- Body of the honey valve on an extractor's drum. It joins the drum's outlet to a swinging shut-off plate.
- Datum: the upright front face on which the plate slides, at the centre of the flow.
- Outlet collar, stainless, 40 mm bore: its smooth nose, 44.4 mm across, ends 6 mm behind the face. A G 1 1/2 external thread runs from 20.5 to 55.5 mm behind it.
- The body must seal at any angle, because it is screwed on until it stands level. A 10 mm lock nut on the same thread then tightens against its back.
- The plate is a disc with a flat of 51.6 mm. It pivots on an M5 screw with a lock nut 33.5 mm to the left, and is clamped by an M4 wing screw 33.5 mm to the right.
- The plate's lever brings about 4 Nm, the lock nut about 15 Nm.
- Honey, food contact, hot water. No drips when shut. 1,500 a year.

Since the final angle is left open, the thread cannot do the sealing. An O-ring in an inner groove seals round the collar's nose instead: a 2.5 mm cord in a 2 mm gap, squeezed by 20 %. The thread only holds, over about 13 mm or more than five turns.

A second O-ring lies in the front face, 2 mm deep, so that it stands 0.5 mm proud for the plate. The groove is 49.4 mm across outside, within the plate's flat.

I choose acetal: food-safe, hardly swollen by water, and good to cut. The body is moulded and parted at the front face. The seal bore, its groove and the thread are turned afterwards, as they need better accuracy than a mould gives.

The barrel is 54.5 mm thick and 45 mm long, which leaves the lock nut its thread. Two ears carry the screws. They are hollow behind, leaving a 4 mm wall for the pivot's nut and a boss for an M4 insert. A small lip below the bore lets the last honey drip clear.

The model, in OpenSCAD:

```openscad
// Gate body. The seal face is at z = 0, the barrel runs back along -z.

$fn = 96;
eps = 0.01;

DRAFT = 0.6;  // degrees, of the moulds
WALL = 3;  // of the mouldings
GATE_BORE = 40;
GATE_D = 54.5;
GATE_L = 45;
GATE_WALL = 4;
PIPE_D = 47.8;
GATE_RELIEF_D = 48.2;
GATE_RELIEF_L = 4.15;
GATE_RELIEF_START = 17;
GATE_THREAD_END = 35;
OUTLET_D = 44.4;
SEAL_BORE = OUTLET_D + 0.2;
SEAL_GROOVE_D = 48.4;
SEAL_GROOVE_W = 3.15;
SEAL_START = 11;
GROOVE_D = 42.8;
GROOVE_W = 3.3;
GROOVE_DEPTH = 2;
EAR_X = 33.5;
EAR_R = 8.5;
EAR_T = 10;
EAR_WALL = 2;
DRIP_Y = 24.5;
DRIP_R = 6;
PIVOT_HOLE = 5.2;
CLAMP_HOLE = 4.3;
INSERT_D = 5;
INSERT_L = 6;
INSERT_BOSS_D = 9.5;

function slope(angle) = tan(angle);

// A moulded hole up from z = 0, which narrows to d.
module taper_hole(d, depth, angle = DRAFT) {
    translate([0, 0, -eps])
        cylinder(h = depth + eps, r1 = d / 2 + (depth + eps) * slope(angle), r2 = d / 2);
}

// A cylinder on the barrel's axis, from z down.
module cylinder_down(d, length, z) {
    translate([0, 0, z - length])
        cylinder(h = length, d = d);
}

// A moulded boss from z = 0 down, which narrows from d.
module taper_boss(d, length, angle = DRAFT) {
    translate([0, 0, -length])
        cylinder(h = length, r1 = d / 2 - length * slope(angle), r2 = d / 2);
}

module ears() {
    hull()
        for (x = [-EAR_X, EAR_X])
            translate([x, 0, 0])
                taper_boss(2 * EAR_R, EAR_T);
}

// the ears are hollow from behind
module hollow() {
    translate([0, 0, -EAR_T - eps])
        linear_extrude(EAR_T - GATE_WALL + eps)
            difference() {
                hull()
                    for (x = [-EAR_X, EAR_X])
                        translate([x, 0])
                            circle(r = EAR_R - EAR_WALL);
                translate([EAR_X, 0])
                    circle(d = INSERT_BOSS_D);
            }
}

module barrel() {
    taper_boss(GATE_D, GATE_L);
}

module drip_lip() {
    translate([0, -DRIP_Y, -WALL])
        cylinder(h = WALL, r = DRIP_R);
}

module groove() {
    translate([0, 0, -GROOVE_DEPTH])
        linear_extrude(GROOVE_DEPTH + eps)
            difference() {
                circle(r = GROOVE_D / 2 + GROOVE_W);
                circle(r = GROOVE_D / 2);
            }
}

module pivot_hole() {
    translate([-EAR_X, 0, -EAR_T - eps])
        cylinder(h = EAR_T + 2 * eps, d = PIVOT_HOLE);
}

module clamp_hole() {
    translate([EAR_X, 0, -EAR_T - eps]) {
        cylinder(h = EAR_T + 2 * eps, d = CLAMP_HOLE);
        cylinder(h = INSERT_L + 1 + eps, d = INSERT_D);
    }
}

difference() {
    union() {
        difference() {
            ears();
            hollow();
        }
        barrel();
        drip_lip();
    }
    cylinder_down(GATE_BORE, GATE_L, eps);
    cylinder_down(SEAL_BORE, GATE_L, -GATE_WALL);
    cylinder_down(SEAL_GROOVE_D, SEAL_GROOVE_W, -SEAL_START);
    cylinder_down(GATE_RELIEF_D, GATE_RELIEF_L, -GATE_RELIEF_START);
    cylinder_down(PIPE_D, GATE_L, -GATE_RELIEF_START);
    translate([0, 0, -GATE_L])
        taper_hole(GATE_RELIEF_D, GATE_L - GATE_THREAD_END);
    groove();
    pivot_hole();
    clamp_hole();
}
```
